A track drive motor hangs on three M6 screws beside a robot's hull wall, with its chain running in the gap between. Design the piece that keeps that gap at each screw.

- Wall face to motor face: 36.5 mm. The sprocket's hub ends 2 mm short of the motor.
- The wall has slots 6.6 mm wide, along which the motor slides to tension the chain.
- The nearest edge of the chain passes 8.6 mm from the screw's axis.
- The screws are tightened to about 6 kN each. The chain pulls with up to 975 N.

Three per motor and two motors a robot make 12 a year. Indoors, dusty.

This is a plain sleeve in compression, turned from 6061-T6 bar to 36.5 mm long, with a 6.6 mm bore for the M6 screw.

The outside diameter is a choice between two limits. The chain's edge is 8.6 mm from the axis, so a 12 mm sleeve stays 2.6 mm clear of it. On the other side, the sleeve sits over a slot and bears only on the two segments beside it, about 31 mm² in all inside the chamfer. At 6 kN that is 192 MPa, which 6061-T6 stands. A 10 mm sleeve would have under half that area.

The outer edges get a 0.3 mm chamfer, so that no burr lifts the sleeve off its seat when the motor is slid along.

The model, in build123d:

```python
"""Motor spacer."""

from build123d import *

CLEAR = {3: 3.4, 4: 4.5, 5: 5.5, 6: 6.6, 8: 9, 12: 12.5}
MOTOR_SPACER_D, MOTOR_SPACER_L = 12, 36.5
ON_FLOOR = (Align.CENTER, Align.CENTER, Align.MIN)
outside = MOTOR_SPACER_D
inside = CLEAR[6]
length = MOTOR_SPACER_L

with BuildPart() as tube:
    Cylinder(outside / 2, length, align=ON_FLOOR)
    Hole(inside / 2)
    chamfer(tube.edges().filter_by(GeomType.CIRCLE).group_by(SortBy.RADIUS)[-1], 0.3)

result = tube.part
```
